- Closes the back of a gimbal's camera pod, carries two boards and a trim weight, and sheds 2 W from a video chip.
- Datum: centre of the shell's rear face; x right seen from the front, z up.
- Shell: 102.2 x 54 mm, corners R11.5. Its mouth is 99.6 x 51.4 mm, R10.2, 1 mm deep, with M1.6 threads at (±44.3, ±20).
- Boards: rear faces 1.6 mm inside the datum; M1.6 screws at (-39 and -16, ±18) and (-8 and 28, 19.5 and -16.5).
- Chip: 13 mm square at (10, -3), 0.3 mm inside. It takes a 1 mm thermal pad, squeezed by a fifth.
- Weight: 6 x 25 mm face at (-45.5, 3.5), 1.4 mm behind the datum; two countersunk M1.6 screws at z = -1.5 and 8.5.
- Room: within 49 mm of the pitch axis, 36 mm ahead and 0.5 mm below.
- Outdoors; 1,000 a year; light.

The chip's heat decides for metal. The squeezed pad costs about 3 K at 2 W, and 6061 spreads the heat to the outside. At 1,000 a year I mill it: the outside in a vise, then the inside with the finished face taped to a plate.

The cover is 3 mm deep, with a 2 mm radius round its rear edge. That keeps its swing to 46.9 mm. Most of the floor is 1 mm thick to save mass. Under the weight it is 1.6 mm, because a countersunk M1.6 head would use up 0.9 mm of a 1 mm floor.

Board bosses stand 3.6 mm high and are 4.4 mm across. Webs tie the two outer ones on the left to the corner lugs. A 15 mm square pad rises 1.5 mm toward the chip. The corner lugs reach 1 mm into the shell and centre the cover. Counterbores sink the corner screws and leave 2.2 mm under their heads.

The part in build123d (millimetres):

```python
"""Rear cover. Its origin is 36 mm ahead of the brief's datum, and y points to the rear."""

from math import atan2, cos, degrees, radians, sin
from build123d import *

M16 = 1.6
M16_CLEAR = 1.8
M16_SUNK = 3.6
M16_SPOT = 3.6
CORNER = 1.6  # inside corners that a 3 mm cutter leaves
POD_W = 102.2
POD_H = 54
POD_R = 11.5
SHELL_BACK = 36
POD_BACK = 39
POD_WALL = 1.4
PORT_AT = (44.3, 20)
PILOT = 1
LUG_W = 5.6
CARD_X = 10
LUG_GRIP = 2.2  # under the heads of the corner screws
BACK_EDGE, BACK_WALL, BACK_SKIN, BOSS_D, BOSS_HOLE = 2, 2.2, 1, 4.4, 3.2
BOARD_Y = 34.4
VIDEO_Z = 1.5
VIDEO_HOLES = 36
CHIP_W = 13
CHIP_H = 1.3
CHIP_Z = -3
HEAT_PAD_T = 1
MAIN_X = -27.5
MAIN_HOLES = (23, 36)
WEIGHT_X = -45.5
WEIGHT_Z = 3.5
WEIGHT_H = 25
WEIGHT_HOLES = 10
WEIGHT_SEAT = 0.6
WEIGHT_Y = POD_BACK - BACK_SKIN - WEIGHT_SEAT


def polar(radius, angle):
    return radius * cos(radians(angle)), radius * sin(radians(angle))


def corners(x, y):
    return [(x, y), (-x, y), (-x, -y), (x, -y)]


def at_y(y):
    """Sketch x is x, sketch y is z, and it faces the front."""
    return Plane.XZ.offset(-y)


def discs(diameter, points=((0, 0),)):
    with BuildSketch() as sketch:
        with Locations(*points):
            Circle(diameter / 2)
    return sketch.sketch


def rounded(width, height, radius, centre=(0, 0)):
    with BuildSketch() as sketch:
        with Locations(centre):
            RectangleRounded(width, height, radius)
    return sketch.sketch


def block(x0, x1, y0, y1):
    with BuildSketch() as sketch:
        with Locations(((x0 + x1) / 2, (y0 + y1) / 2)):
            Rectangle(abs(x1 - x0), abs(y1 - y0))
    return sketch.sketch


def round_corners(radius):
    """Rounds the corners of the room that is being sketched, as a cutter of that radius leaves them."""
    offset(amount=-radius)
    offset(amount=radius)


def pod_outline(inset=0):
    return rounded(POD_W - 2 * inset, POD_H - 2 * inset, POD_R - inset)


def pod_room(inset=0):
    return pod_outline(POD_WALL + inset)


def less_corners(room, width, radius):
    """The room less a lug round each corner screw."""
    with BuildSketch() as sketch:
        add(room)
        for x, z in corners(*PORT_AT):
            angle = degrees(atan2(z / abs(z), x / abs(x)))
            with Locations(Vector(x, z) + Vector(polar(5, angle))):
                SlotCenterToCenter(10, width, rotation=angle, mode=Mode.SUBTRACT)
        round_corners(radius)
    return sketch.sketch


def corner_pilots(inset=0):
    """The ends of the corner lugs, which centre the cover in the shell."""
    with BuildSketch() as sketch:
        add(pod_room())
        add(less_corners(pod_outline(-3), LUG_W - 2 * inset, CORNER), mode=Mode.SUBTRACT)
    return sketch.sketch


def board_screws():
    return ([(CARD_X + x, VIDEO_Z + z) for x, z in corners(VIDEO_HOLES / 2, VIDEO_HOLES / 2)],
            [(MAIN_X + x, z) for x, z in corners(MAIN_HOLES[0] / 2, MAIN_HOLES[1] / 2)])


WEIGHT_SCREWS = [(WEIGHT_X, WEIGHT_Z + side * WEIGHT_HOLES / 2) for side in (-1, 1)]
HEAT_BOSS_Y = BOARD_Y + CHIP_H + 0.8 * HEAT_PAD_T


def rear_webs():
    """Ties the main board's outer bosses to the corner lugs beside them."""
    with BuildSketch() as sketch:
        for side in (-1, 1):
            lug, boss = Vector(-PORT_AT[0], side * PORT_AT[1]), Vector(MAIN_X - MAIN_HOLES[0] / 2, side * MAIN_HOLES[1] / 2)
            SlotCenterPoint((lug + boss) / 2, boss, BOSS_D - 1)
    return sketch.sketch


def rear_room(seat=False):
    """The hollow of the rear cover; at its floor, less the seat of the balance weight."""
    with BuildSketch() as sketch:
        add(less_corners(pod_outline(BACK_WALL), LUG_W, CORNER))
        if seat:
            add(block(-POD_W, MAIN_X - MAIN_HOLES[0] / 2, WEIGHT_Z - WEIGHT_H / 2, POD_H), mode=Mode.SUBTRACT)
            round_corners(CORNER)
    return sketch.sketch


floor = POD_BACK - BACK_SKIN
bosses = sum(board_screws(), [])
with BuildPart() as cover:
    extrude(at_y(POD_BACK) * pod_outline(), POD_BACK - SHELL_BACK)
    fillet(cover.edges().group_by(Axis.Y)[-1], BACK_EDGE)
    # inside: lugs, the weight's seat, board bosses and the video chip's heat boss
    extrude(at_y(WEIGHT_Y) * rear_room(), WEIGHT_Y - SHELL_BACK, dir=(0, -1, 0), mode=Mode.SUBTRACT)
    extrude(at_y(floor) * rear_room(seat=True), floor - WEIGHT_Y, dir=(0, -1, 0), mode=Mode.SUBTRACT)
    extrude(at_y(SHELL_BACK) * corner_pilots(), PILOT, dir=(0, -1, 0))
    extrude(at_y(floor) * rear_webs(), floor - SHELL_BACK + PILOT, dir=(0, -1, 0))
    extrude(at_y(floor) * discs(BOSS_D, bosses), floor - BOARD_Y)
    extrude(at_y(floor) * rounded(CHIP_W + 2, CHIP_W + 2, 2, (CARD_X, CHIP_Z)), floor - HEAT_BOSS_Y)
    extrude(at_y(BOARD_Y) * discs(M16, bosses), -BOSS_HOLE, mode=Mode.SUBTRACT)
    with Locations(at_y(POD_BACK).reverse()), Locations(*corners(*PORT_AT)):
        CounterBoreHole(M16_CLEAR / 2, M16_SPOT / 2 - 0.1, POD_BACK - SHELL_BACK + PILOT - LUG_GRIP)
    with Locations(at_y(POD_BACK).reverse()), Locations(*[(x, -z) for x, z in WEIGHT_SCREWS]):
        CounterSinkHole(M16_CLEAR / 2, M16_SUNK / 2, counter_sink_angle=90)

result = cover.part
```
